- Links a fixed post to a crank on a palletizing robot and keeps the load level. Any stretch or flex tips the load.
- Two parallel pins, 1,350 mm apart. Datum: the lower pin's axis, and z = 0 at the face of the bosses that hold the pins.
- On each pin a bearing 35 x 72 x 27 mm, from z 8 to 35. A cap with four M6 on 92 mm holds its outer ring from outside.
- Force along the pins' line: 6.1 kN, both ways.
- With the arm right back, the line passes a hub 840 mm from the lower pin. The hub's centre is then 99 mm to one side. The hub is 180 mm across and stands up to z 18.
- It must be lifted into place at assembly.
- 300 a year, painted, indoors.

A straight rod would hit the hub. Even a bar only 52 mm deep would come within 99 − 26 = 73 mm of its centre, and the hub needs 90. The rod therefore bows 95 mm away from it, and passes about 60 mm clear.

The bow turns force into bending: 6.1 kN x 95 mm = 580 N m at the crest. Flex matters more than strength here, so the rod is ductile iron, more than twice as stiff as aluminium. It deepens from 52 mm at the ends to 78 mm at the crest, 44 mm wide. Bending and pull together stay under 20 MPa.

Sand casting gives the curve, the swelling section and cored eyes in one piece, and only the eyes need boring. Each eye is 47 mm wide, with a 5 mm lip behind the bearing. Two M10 threads in the flank take lifting eyes.

The part in build123d (millimetres):

```python
"""Rear rod, from the lower pin's axis. Here z = 0 is the middle of the eyes' width, which is z 26.5 from the bosses' face."""

import math
from bisect import bisect
from collections import namedtuple
from functools import cache
from itertools import accumulate
from build123d import *

LINK_L = 1350
ROD_BOW = 95
EYE_LIP = 5
STOCK = 3
DRAFT = 1.5
Pivot = namedtuple("Pivot", "name number d D B eye pcd n m shank grams")
ROD = Pivot("Rod", 3207, 35, 72, 27, 112, 92, 4, 6, 48, 440)
RING_GRIP = 0.015
PITCH = {3: 0.5, 4: 0.7, 5: 0.8, 6: 1, 8: 1.25, 10: 1.5, 12: 1.75, 14: 2, 16: 2, 20: 2.5, 24: 3}
Seat = namedtuple("Seat", "note at d depth core lead fit", defaults=(0, 0, False))  # a bore or spot face; core: what is open already; lead: its chamfer
Flat = namedtuple("Flat", "note at w h depth")
Pocket = namedtuple("Pocket", "note at w h depth")
Groove = namedtuple("Groove", "note at d w depth")
Holes = namedtuple("Holes", "note at spots d depth thread pitch through ream point", defaults=(0, 0, False, False, 140))
FLIP = Rot(180, 0, 0)
POCKET_R = 10


def polar(r, angle, about=(0, 0)):
    return about[0] + r * math.cos(math.radians(angle)), about[1] + r * math.sin(math.radians(angle))


def circle_of(pcd, count, start=None):
    return [polar(pcd / 2, (180 / count if start is None else start) + 360 * k / count) for k in range(count)]


def up(z, at=(0, 0)):
    return Pos(*at, z)


def down(z, at=(0, 0)):
    return Pos(*at, z) * FLIP


def tapped(note, at, spots, m, engaged, pitch=None, through=False):
    pitch = pitch or PITCH[m]
    thread = engaged if through else math.ceil(engaged + 1.5 * pitch)
    return Holes(note, at, spots, m, thread if through else math.ceil(thread + 3 * pitch), thread, pitch, through)


def outline(corners):
    """A face from corners (x, y) or (x, y, radius)."""
    points, edges, ends = [Vector(*c[:2]) for c in corners], [], []
    for k, corner in enumerate(corners):
        p = points[k]
        a, b = (points[k - 1] - p).normalized(), (points[(k + 1) % len(points)] - p).normalized()
        if len(corner) < 3:
            ends.append((p, p))
            continue
        half = math.radians(a.get_angle(b)) / 2
        ends.append((p + a * (corner[2] / math.tan(half)), p + b * (corner[2] / math.tan(half))))
        edges.append(Edge.make_three_point_arc(ends[-1][0], p + (a + b).normalized() * (corner[2] / math.sin(half) - corner[2]), ends[-1][1]))
    edges += [Edge.make_line(ends[k - 1][1], ends[k][0]) for k in range(len(ends)) if (ends[k - 1][1] - ends[k][0]).length > 1e-6]
    return facing_up(edges)


def facing_up(edges):
    face = Face(Wire(edges))
    return face if face.normal_at().Z > 0 else -face


def oblong(w, h, r, at=(0, 0)):
    return outline([(at[0] + i * w / 2, at[1] + j * h / 2, r) for i, j in ((-1, -1), (1, -1), (1, 1), (-1, 1))])


def spun(profile, at=Pos()):
    """A solid of revolution about z from corners (r, z) or (r, z, radius)."""
    return at * Solid.revolve(Plane.XZ * outline(profile), 360, Axis.Z)


def prism(face, z0, z1):
    return Solid.extrude(up(z0) * face, (0, 0, z1 - z0))


def drum(r, z0, z1, mid, edge, at=(0, 0)):
    """A cast hub, widest on the parting."""
    lean = math.tan(math.radians(DRAFT))
    return spun([(0, z0), (r - (mid - z0) * lean, z0, edge[0]), (r, mid), (r - (z1 - mid) * lean, z1, edge[1]), (0, z1)], up(0, at))


def blend(builder, shape, radius):
    """Adds a body to a casting, with a fillet in the corner where they meet."""
    before = builder.part
    add(shape)
    fillet(new_edges(before, shape, combined=builder.part), radius)


def machine(*features):
    """Cuts seats, flats, pockets, grooves and holes into the piece that is being built."""
    cuts = []
    for f in features:
        if isinstance(f, Seat):
            mouth = [(f.d / 2, -f.lead), (f.d / 2 + f.lead, 0)] if f.lead else [(f.d / 2, 0)]
            cuts += [spun([(0, -f.depth), (f.d / 2, -f.depth), *mouth, (0, 0)], f.at)]
        elif isinstance(f, Flat):
            cuts += [f.at * Pos(-f.w / 2, -f.h / 2, -f.depth) * Solid.make_box(f.w, f.h, f.depth)]
        elif isinstance(f, Pocket):
            cuts += [f.at * prism(oblong(f.w, f.h, POCKET_R), -f.depth, 0)]
        elif isinstance(f, Groove):
            cuts += [spun([(f.d / 2, 0), (f.d / 2, -f.depth), (f.d / 2 + f.w, -f.depth), (f.d / 2 + f.w, 0)], f.at)]
        else:
            r = round(f.d - f.pitch, 1) / 2 if f.thread and not f.through else f.d / 2
            tip = 0 if f.through or f.point == 180 else r / math.tan(math.radians(f.point / 2))
            thread = [(r, -f.thread), (f.d / 2, -f.thread)] if r < f.d / 2 else []
            hole = spun([(0, -f.depth - tip), (r, -f.depth), *thread, (f.d / 2, 0), (0, 0)])
            cuts += [f.at * Pos(*spot) * hole for spot in f.spots]
    add(cuts, mode=Mode.SUBTRACT)


def section(x, y0, y1, z0, z1, n, mid):
    """The outline across X at x: y0 to y1 wide on the parting at mid, z0 to z1 high, leaning in by the draft. n: 2 an ellipse, 6 nearly square."""
    y, half, edges = (y0 + y1) / 2, (y1 - y0) / 2, []
    for high in (z1 - mid, z0 - mid):
        lean = math.tan(math.radians(DRAFT)) * abs(high)
        turns = [k * math.pi / 400 for k in range(401)]
        rise = [math.sin(t) ** (2 / n) if 0 < k < 400 else 0 for k, t in enumerate(turns)]
        fine = [Vector(x, y + (half - lean * r) * math.copysign(abs(math.cos(t)) ** (2 / n), math.cos(t)), mid + high * r) for t, r in zip(turns, rise)]
        run = [0, *accumulate((b - a).length for a, b in zip(fine, fine[1:]))]
        spots = [(bisect(run, s := run[-1] * k / 12) - 1, s) for k in range(1, 12)]
        points = [fine[0], *(fine[i] + (fine[i + 1] - fine[i]) * ((s - run[i]) / (run[i + 1] - run[i])) for i, s in spots), fine[-1]]
        ways = [Vector(0, -lean, way * high).normalized() * (run[-1] / 12) for way in (1, -1)]
        edges.append(Edge.make_spline(points, ways, parameters=list(range(13)), scale=False))
    return Wire(edges)


def even(rows, count=10):
    """Rows at even steps, on curves that pass through the given ones and never overshoot them."""
    steps = [b[0] - a[0] for a, b in zip(rows, rows[1:])]
    rates = [[(v - u) / h for u, v in zip(a, b)] for a, b, h in zip(rows, rows[1:], steps)]
    slopes = [rates[0], *([2 * p * q / (p + q) if p * q > 0 else 0 for p, q in zip(a, b)] for a, b in zip(rates, rates[1:])), rates[-1]]
    for i in range(count):
        s, k = i * sum(steps) / (count - 1), 0
        while k < len(steps) - 1 and s > steps[k]:
            s, k = s - steps[k], k + 1
        t, h = s / steps[k], steps[k]
        yield [(1 + 2 * t) * (1 - t) ** 2 * a + t * (1 - t) ** 2 * h * p + t * t * (3 - 2 * t) * b + t * t * (t - 1) * h * q for a, b, p, q in zip(rows[k], rows[k + 1], slopes[k], slopes[k + 1])]


def body(rows, wall=0):
    """A smooth solid along X through sections; with a wall, the room inside it."""
    return Solid.make_loft([section(x, y0 + wall, y1 - wall, z0 + wall, z1 - wall, n, mid) for x, y0, y1, z0, z1, n, mid in even(rows)])


A3_AT = (LINK_L, 0)


def eye_width(pivot):
    return EYE_LIP + round(pivot.B) + 15


def eye_seat(pivot, at):
    """From the cap's side; at lies on the eye's other face."""
    top = at * up(eye_width(pivot))
    return [Seat("eye face", top * up(STOCK), pivot.eye + 4, STOCK, pivot.D - 18), Seat("bearing seat M7", top, pivot.D - RING_GRIP, eye_width(pivot) - EYE_LIP, pivot.D - 18, 1, True),
            tapped("cap screws", top, circle_of(pivot.pcd, pivot.n), pivot.m, 15)]


def eye_back(pivot, at):
    return [Seat("eye face", at * down(-STOCK), pivot.eye + 4, STOCK, pivot.D - 18), Seat("lip bore", at * FLIP, pivot.D - 10, EYE_LIP + 1, pivot.D - 18)]


def eye_core(pivot, z0, z1, at=(0, 0)):
    return drum(pivot.D / 2 - 7.5, z0 - 25, z1 + 25, (z0 + z1) / 2, (2, 2), at)


ROD_HALF = eye_width(ROD) / 2
REAR_EYES = [up(-ROD_HALF), up(-ROD_HALF, A3_AT)]
REAR_ROD_RIGHT, REAR_ROD_LEFT = [f for at in REAR_EYES for f in eye_seat(ROD, at)], [f for at in REAR_EYES for f in eye_back(ROD, at)]


def rod_rows(length, bow, depth, skew):
    """A bar that bows and deepens toward its crest, which lies at 1 / (1 + skew) of its length."""
    crest = 1 / (1 + skew)
    swell = [(length * t, t / crest * ((1 - t) / (1 - crest)) ** skew) for t in (0.025, 0.12, 0.25, 0.37, 0.5, 0.63, 0.75, 0.88, 0.975)]
    return [(x, bow * s - 26 - (depth / 2 - 26) * s, bow * s + 26 + (depth / 2 - 26) * s, -17 - 5 * s, 17 + 5 * s, 3.5, 0) for x, s in swell]


@cache
def rod_outside(length, *shape):
    with BuildPart() as rod:
        add(body(rod_rows(length, *shape)))
        for x in (0, length):
            blend(rod, drum(ROD.eye / 2, -ROD_HALF - STOCK, ROD_HALF + STOCK, 0, (3, 3), (x, 0)), 4)
    return rod.part


def rod_cores(length):
    return [eye_core(ROD, -ROD_HALF, ROD_HALF, (x, 0)) for x in (0, length)]


REAR_ROD = (LINK_L, ROD_BOW, 78, 1)
ROD_THREADS = tapped("lifting threads", down(-21), [(230, -54), (LINK_L - 230, -54)], 10, 14)

with BuildPart() as rod:
    add(rod_outside(*REAR_ROD))
    add(rod_cores(LINK_L), mode=Mode.SUBTRACT)
    machine(*REAR_ROD_LEFT, *REAR_ROD_RIGHT, ROD_THREADS)

result = rod.part
```
